- Needed: 60 a year, one per manipulator.
- Job: hold the outer rings of two ball bearings in the foot of an aluminium lever, which swings ±51° round a pin.
- Datum: the pin's axis and the lever's front face.
- Lever: round end of 33 mm radius, 34 mm thick, with a 42 mm bearing seat. The outer rings end 5 mm below the face; their inside is about 35 mm wide.
- Pin: a washer, 26 mm across, and an M8 socket head stand in the middle and turn against the lever. The head ends 6 mm above the face and must be reached with the cap in place.
- Load: clamping only; radial forces go through the seat. The lever may warm and loosen its grip on the rings.
- Oil mist.

Because the pin's screw must stay within reach, the cap is a ring. Its 36 mm bore clears the 26 mm washer by 5 mm all round and keeps off the inner rings.

A spigot of 41.85 mm enters the seat and presses on the outer rings alone. It is 5.5 mm long against a depth of 5 mm, so the flange stays 0.5 mm off the lever and the screws' force goes into the rings. That clamps them even when the warm lever grips less.

The flange is 66 mm across, flush with the lever's round end, and 6 mm thick, which puts the pin's screw head 0.5 mm below its face. Four M4 screws on a 54 mm circle fit between spigot and rim.

It is turned from 6061 bar, with spigot and flange in one chucking so that they run true and square, then drilled.

The model, in build123d:

```python
"""Foot cap. A ring, through which the pin's screw is reached.

z runs along the pin's axis, away from the lever; z = 0 is the flange's underside, 0.5 in front of the lever's face.
"""

from dataclasses import dataclass
from math import sqrt
from build123d import *

LEVER_T = 34
LEVER_FOOT_R = 33
FOOT_CAP_T = 6
FOOT_CAP_CIRCLE = 54
PITCH = {3: 0.5, 4: 0.7, 5: 0.8, 6: 1, 8: 1.25, 10: 1.5, 12: 1.75, 24: 3}
CLEARANCE = {3: 3.4, 4: 4.5, 5: 5.5, 6: 6.6, 8: 9, 10: 11, 12: 13.5}
HEAD = {3: 5.5, 4: 7, 5: 8.5, 6: 10, 8: 13, 10: 16, 12: 18}
LEAD_IN = 0.5
EDGE_BREAK = 0.3  # on the cut edges that a hand meets
B6004 = (20, 42, 12)
UP = (0, 0, 1)
DOWN = (0, 0, -1)
SIDES = (-1, 1)


def at(point, up=UP, along=None):
    return Location(Plane(origin=point, x_dir=along, z_dir=up))


def four(dx, dy, x=0, y=0):
    return [(x + i * dx, y + j * dy) for i in SIDES for j in SIDES]


def bolt_circle(d, x=0, y=0):
    return four(d / sqrt(8), d / sqrt(8), x, y)


def level(points, z):
    return [(x, y, z) for x, y in points]


def turned(profile):
    """A solid of revolution about z, from the corners (r, z) of its half section."""
    with BuildPart() as solid:
        with BuildSketch(Plane.XZ):
            Polygon(*profile, align=None)
        revolve(axis=Axis.Z)
    return solid.part


@dataclass(frozen=True)
class Holes:
    """A row of a piece's hole table. Kinds: plain, tapped, sunk (counterbored), coned (countersunk), fitted (with a lead-in), mouth (a lead-in alone)."""
    kind: str
    d: float
    points: list
    deep: float
    into: tuple = DOWN
    blind: bool = False
    seat: float = 0
    fine: float = 0
    fit: str = "H7"
    broken: bool = False  # the mouth of a hole that stays open

    @property
    def pitch(self):
        return self.fine or PITCH[self.d]

    @property
    def drill(self):
        if self.kind == "tapped":
            return round(self.d - self.pitch + 0.001, 1)
        return CLEARANCE[self.d] if self.kind in ("sunk", "coned") else self.d

    @property
    def mouth(self):
        return HEAD[self.d] + 1 if self.kind == "sunk" else 2.24 * self.d

    @property
    def drilled(self):
        return self.deep + 3 * self.pitch if self.kind == "tapped" and self.blind else self.deep

    def profile(self):
        r = self.drill / 2
        if self.kind == "tapped":
            wall = [(self.d / 2, 0), (self.d / 2, -self.deep), (r, -self.deep)] if self.blind else [(self.d / 2, 0)]
            r = r if self.blind else self.d / 2
        elif self.kind == "sunk":
            wall = [(self.mouth / 2, 0), (self.mouth / 2, -self.seat), (r, -self.seat)]
        elif self.kind == "coned":
            wall = [(self.mouth / 2, 0), (r, r - self.mouth / 2)]
        elif self.kind in ("fitted", "mouth"):
            wall = [(r + LEAD_IN, 0), (r, -LEAD_IN)]
        else:
            wall = [(r, 0)]
        if self.broken:
            wall[:1] = [(self.d / 2 + EDGE_BREAK, 0), (self.d / 2, -EDGE_BREAK)]
        return list(dict.fromkeys([(0, 0), *wall, (r, -self.drilled), (0, -self.drilled)]))

    def places(self, place=Location(), sunk=None):
        """Where the screws or pins of these holes seat, with z out of the hole."""
        way = Vector(self.into)
        return [place * at(Vector(p) + way * (self.seat if sunk is None else sunk), -way) for p in self.points]


def drill(table):
    for holes in table.values():
        cutter = turned(holes.profile())
        with Locations(*holes.places(sunk=0)):
            add(cutter, mode=Mode.SUBTRACT)


FOOT_SHOULDER = LEVER_T / 2 - B6004[2]
CAP_GAP = 0.5
CAP_PLAY = 0.15
FOOT_SPIGOT, FOOT_SPIGOT_R, FOOT_CAP_BORE = LEVER_T + CAP_GAP - FOOT_SHOULDER - 2 * B6004[2], (B6004[1] - CAP_PLAY) / 2, 36
FOOT_CAP_OUTSIDE = [(FOOT_SPIGOT_R - LEAD_IN, -FOOT_SPIGOT), (FOOT_SPIGOT_R, LEAD_IN - FOOT_SPIGOT), (FOOT_SPIGOT_R, 0), (LEVER_FOOT_R, 0), (LEVER_FOOT_R, FOOT_CAP_T)]
FOOT_CAP_HOLES = {"screws": Holes("plain", CLEARANCE[4], level(bolt_circle(FOOT_CAP_CIRCLE), FOOT_CAP_T), FOOT_CAP_T)}

with BuildPart() as cap:
    add(turned([(FOOT_CAP_BORE / 2, -FOOT_SPIGOT), *FOOT_CAP_OUTSIDE, (FOOT_CAP_BORE / 2, FOOT_CAP_T)]))
    drill(FOOT_CAP_HOLES)

result = cap.part
```
